This half of a glowing toy fist faces the robot's body and takes the head of the screw that holds the fist shut. A lamp in the wrist lights it from within.

- Datum: middle of the wrist, X rearward, Y up, Z outward. This half lies at negative Z.
- Outer half: a 5 mm post at (0, −15) ends at Z −1.5; pins 1.4 across at (±9.2, −1.7) end at Z −1.8.
- Screw 2.3 × 8, head 4.4 across, driven from the body's side. It needs at least 6 mm in the post.
- Wrist stub: neck 10.4; flange 14 across, 2.2 to 3.6 below the wrist's middle; flats 10.8 apart in X.
- Lamp: 5 across, down to Y −10.
- The hand is pulled with up to 67 N, and dropped.
- The two halves must look like one blue translucent fist.

We need 100,000 a year.

To match its partner in light and colour, this half is also moulded in blue clear polycarbonate, mostly with 1.5 mm walls.

The screw boss is 7.6 mm across. From the seam it has a 5.25 recess, 1.5 deep, for the post, then a 1.5 mm floor with a 2.5 clearance hole, then a 4.9 well for the head. The head therefore seats at Z −3, and an 8 mm screw reaches 6.5 mm into the post. The boss's upper edge is at Y −11.2, which clears the lamp by 1.2 mm.

Two holes 1.6 mm across and 2.1 deep take the pins with 0.1 play a side and 0.3 to spare at the bottom, so the seam closes before they touch. At the top, half a socket wraps the stub with 0.1 play. Its flats stop the fist turning, and the collar above the flange takes this half's share of the pull.

The model, in CadQuery:

```python
"""Fist inner."""

import math
import cadquery as cq

WALL = 1.5
DRAFT = 0.6
FIT = 0.1  # play a side between mouldings that locate each other
LEAD_IN = 0.4  # chamfer on posts, bores and sockets
FAR = 60  # beyond every shell

FIST = ((-25, -9.5, 9.5, -6, 6.5, 0.3, 0), (-20, -12, 12, -7.5, 11, 0.25, 0), (-12, -13.2, 13, -10.5, 13.4, 0.2, 0), (-5, -13.4, 13.4, -12.8, 13, 0.1, 0), (-0.2, -10.8, 10.8, -10.3, 10.5, 0.05, 0))
FIST_FINGER = [(-13.2, 0), (-14.2, 11.8), (-19.5, 12.2), (-23.5, 9), (-27.8, 3), (-28.6, 0), (-27.6, -5.5), (-25.5, -8.6), (-22, -9.8), (-17.5, -9.6), (-15, -6)]  # height, Z
FIST_FINGER_W = 6.4
THUMB = ((-21, -11.5, -7, -7, 1, 0.2, 0), (-18.5, -14, -5, -11.3, 2.5, 0.3, 0), (-12, -15.3, -5, -11.3, 4, 0.3, 0), (-5.5, -14.2, -6, -8.5, 4, 0.2, 0), (-2.5, -12, -8, -4, 2, 0.1, 0))
CLEAR_D = 2.5
POST_D = 5
WELL_D = 4.9
WELL_BOSS_D = 7.6
REGISTER, WELL_FLOOR = 1.5, 1.5  # a post enters the boss opposite by REGISTER
STUB_R, STUB_FLANGE_R, STUB_L, STUB_FLANGE_T = 5.2, 7, 3.6, 1.4
STUB_FLAT = 5.4  # flats on the wrist flange keep the hand from turning
FIST_PINS, FIST_PIN_D = ((-9.2, -1.7), (9.2, -1.7)), 1.4
FIST_SCREW = (0, -15)


def tan(degrees):
    return math.tan(math.radians(degrees))


def between(table, at):
    """The row of a table at a value of its first column, on a straight line between its neighbours."""
    a, b = next(((a, b) for a, b in zip(table, table[1:]) if at <= b[0]), table[-2:])
    return [p + (q - p) * (at - a[0]) / (b[0] - a[0]) for p, q in zip(a, b)]


def strides(rows):
    return [math.hypot(b[0] - a[0], max(abs(q - p) for p, q in zip(a[1:5], b[1:5]))) for a, b in zip(rows, rows[1:])]


def faired(rows, split=12):
    """Many rows on curves that pass through the given ones and never overshoot them."""
    steps = strides(rows)
    rates = [[(q - p) / h for p, q in zip(a, b)] for a, b, h in zip(rows, rows[1:], steps)]
    slopes = [rates[0], *([2 * p * q / (p + q) if p * q > 0 else 0 for p, q in zip(a, b)] for a, b in zip(rates, rates[1:])), rates[-1]]
    return [[(1 + 2 * t) * (1 - t) ** 2 * a + t * (1 - t) ** 2 * h * p + t * t * (3 - 2 * t) * b + t * t * (t - 1) * h * q
             for a, b, p, q in zip(rows[k], rows[k + 1], slopes[k], slopes[k + 1])]
            for k, h in enumerate(steps) for t in (i / split for i in range(split))] + [list(rows[-1])]


def grown(rows, by):
    """The rows of the surface that lies so far outside (inside, if negative)."""
    out = []
    for a, row, b in zip(rows[:1] + rows, rows, rows[1:] + rows[-1:]):
        slopes = [(b[i] - a[i]) / (b[0] - a[0]) * (-1) ** i for i in range(1, 5)]
        rise = -by * math.sin(math.atan(sum(slopes) / 4))
        if not out or row[0] + rise > out[-1][0] + 0.01:
            out.append([row[0] + rise, *(row[i] + (-1) ** i * (by * math.hypot(1, s) + s * rise) for i, s in enumerate(slopes, 1)), *row[5:]])
    low, high = max(out[0][0], rows[0][0] - by), min(out[-1][0], rows[-1][0] + by)
    return [between(out, low), *(r for r in out if low + 0.01 < r[0] < high - 0.01), between(out, high)]


def ring_at(y, x0, x1, z0, z1, full, mid):
    """One section of a body, widest at Z = mid. full: 0 an ellipse, 0.4 nearly a rectangle."""
    def spot(t):
        c, s = math.cos(t), math.sin(t)
        return cq.Vector((x0 + x1) / 2 + (x1 - x0) / 2 * c * (1 + full * s * s), y, mid + (z1 - mid if s > 0 else mid - z0) * s * (1 + full * c * c))
    step = math.pi / 8
    return cq.Wire.assembleEdges([
        cq.Edge.makeSpline(
            [spot(k * step) for k in range(a, a + 9)],
            tangents=[(spot(k * step + 1e-4) - spot(k * step - 1e-4)) * (step / 2e-4) for k in (a, a + 8)],
            parameters=list(range(9)),
            scale=False,
        )
        for a in (2, 10)
    ])


def body(rows, grow=0.0):
    """A smooth solid along Y through rows (y, x0, x1, z0, z1, full, mid), or its skin moved out or in by grow."""
    fine = grown(faired(rows), grow) if grow else faired(rows)
    steps = strides(fine)
    table = [[sum(steps[:k]), *row] for k, row in enumerate(fine)]
    count = 2 * len(rows)
    rings = [ring_at(*between(table, table[-1][0] * k / count)[1:]) for k in range(count + 1)]
    return cq.Workplane(obj=cq.Solid.makeLoft(rings))


def slab(y0, y1, reach, draft):
    """All that lies from y0 to y1, drawn both ways from the parting and narrowing by the draft."""
    d = reach * tan(draft)
    return (
        cq.Workplane("YZ")
        .polyline([(y0, 0), (y0 + d, -reach), (y1 - d, -reach), (y1, 0), (y1 - d, reach), (y0 + d, reach)])
        .close()
        .extrude(FAR, both=True)
    )


def capped(rows, grow=0.0):
    """A body, or its skin moved in, with its flat ends drafted from the parting."""
    low, high = rows[0][0] - grow, rows[-1][0] + grow
    return body(rows, grow).intersect(slab(low + 0.05, high - 0.05, 45, 0.8))


def peg(x, y, z0, z1, d, draft=DRAFT):
    """A round post or hole that is d across at z1 and widens toward z0."""
    length = abs(z1 - z0)
    if draft:
        shape = cq.Solid.makeCone(d / 2 + length * tan(draft), d / 2, length)
    else:
        shape = cq.Solid.makeCylinder(d / 2, length)
    at = cq.Plane(origin=(x, y, z0), xDir=(0.6, 0.8, 0), normal=(0, 0, z1 - z0))
    return cq.Workplane(obj=shape.moved(cq.Location(at)))


def bore(x, y, depth, d, draft, lead=LEAD_IN):
    """A hole down from the parting with a lead-in, that is d across at its mouth."""
    r = d / 2
    return (
        cq.Workplane("XZ", origin=(x, y, 0))
        .polyline([(0, 0.2), (r + lead + 0.2, 0.2), (r, -lead), (r - depth * tan(draft), -depth), (0, -depth)])
        .close()
        .revolve(360, (0, 0), (0, 1))
    )


def hull(points):
    """The convex solid round a set of points."""
    spots = [cq.Vector(*p) for p in points]
    facets = {}
    for i, a in enumerate(spots):
        for j, b in enumerate(spots[:i]):
            for c in spots[:j]:
                normal = (b - a).cross(c - a)
                if normal.Length < 1e-6:
                    continue
                normal = normal.normalized()
                nx, ny, nz = normal.toTuple()
                level = normal.dot(a)
                heights = [nx * x + ny * y + nz * z - level for x, y, z in points]
                if min(heights) > -1e-6 or max(heights) < 1e-6:
                    facets[tuple(n for n, h in enumerate(heights) if abs(h) < 1e-6)] = normal
    faces = []
    for corners, normal in facets.items():
        centre = sum((spots[n] for n in corners), cq.Vector(0, 0, 0)) * (1 / len(corners))
        u = (spots[corners[0]] - centre).normalized()
        v = normal.cross(u)
        ring = sorted((spots[n] for n in corners), key=lambda p: math.atan2((p - centre).dot(v), (p - centre).dot(u)))
        faces.append(cq.Face.makeFromWires(cq.Wire.makePolygon(ring, close=True)))
    return cq.Workplane(obj=cq.Solid.makeSolid(cq.Shell.makeShell(faces)))


def inset(facets, wall):
    """The room inside a faceted lump."""
    room = facets
    for face in facets.faces().vals():
        normal = face.normalAt()
        outside = cq.Workplane(cq.Plane(origin=face.Center() - normal * wall, normal=normal))
        room = room.cut(outside.rect(4 * FAR, 4 * FAR).extrude(FAR))
    return room


def wrist_stub(grow=0.0):
    """The flanged stub that a hand closes round, drawn from the middle of the wrist."""
    r, low, high = STUB_FLANGE_R + grow, -STUB_L - grow, STUB_FLANGE_T - STUB_L + grow
    return (
        cq.Workplane("YZ")
        .polyline([(low - 0.15, 0), (low - 0.15, 0.7), (low + 0.1, r), (high - 0.05, r), (high, STUB_R + grow), (1, STUB_R + grow), (1, 0)])
        .close()
        .revolve(360, (0, 0), (1, 0))
        .intersect(cq.Workplane().box(2 * (STUB_FLAT + grow), 18, 18))
    )


def fist_finger(k):
    x, size = (k - 1.5) * FIST_FINGER_W, 1 if k in (1, 2) else 0.93
    return hull([(x + way * (half - abs(z) * 0.03), -20 + (y + 20) * f * size, z * f * size) for y, z in FIST_FINGER for half, f in ((2.3, 1), (3.8, 0.86)) for way in (-1, 1)])


def fist_skin():
    skin = capped(FIST).union(body(THUMB))
    for k in range(4):
        skin = skin.union(fist_finger(k))
    return skin


def fist_room():
    fingers = hull([(x, -20 + (y + 20) * 0.84, z * 0.84) for y, z in FIST_FINGER for x in (-12.6 + abs(z) * 0.03, 12.6 - abs(z) * 0.03)])
    return (
        capped(FIST, -WALL)
        .union(body(THUMB, -WALL - 0.3))
        .union(inset(fingers, WALL - 0.2))
        .cut(slab(0.6 - STUB_L, 2, 16, -1))
        .union(wrist_stub(FIT))
    )


# the other half and the room, less the boss that stands in it
hollow = (
    cq.Workplane()
    .box(4 * FAR, 4 * FAR, 2 * FAR, centered=(True, True, False))
    .union(fist_room())
    .cut(peg(*FIST_SCREW, -FAR, 0, WELL_BOSS_D))
)
fist = fist_skin().cut(hollow)

# the well for the screw's head, the hole for its shank and the register for the post opposite
fist = (
    fist.cut(peg(*FIST_SCREW, -FAR, -REGISTER - WELL_FLOOR, WELL_D))
    .cut(peg(*FIST_SCREW, -4, -0.5, CLEAR_D, 0))
    .cut(bore(*FIST_SCREW, REGISTER, POST_D + 2 * FIT + 0.05, 1))
)
for x, y in FIST_PINS:
    fist = fist.cut(peg(x, y, 0.5, -2.1, FIST_PIN_D + 2 * FIT, 1))

result = fist
```
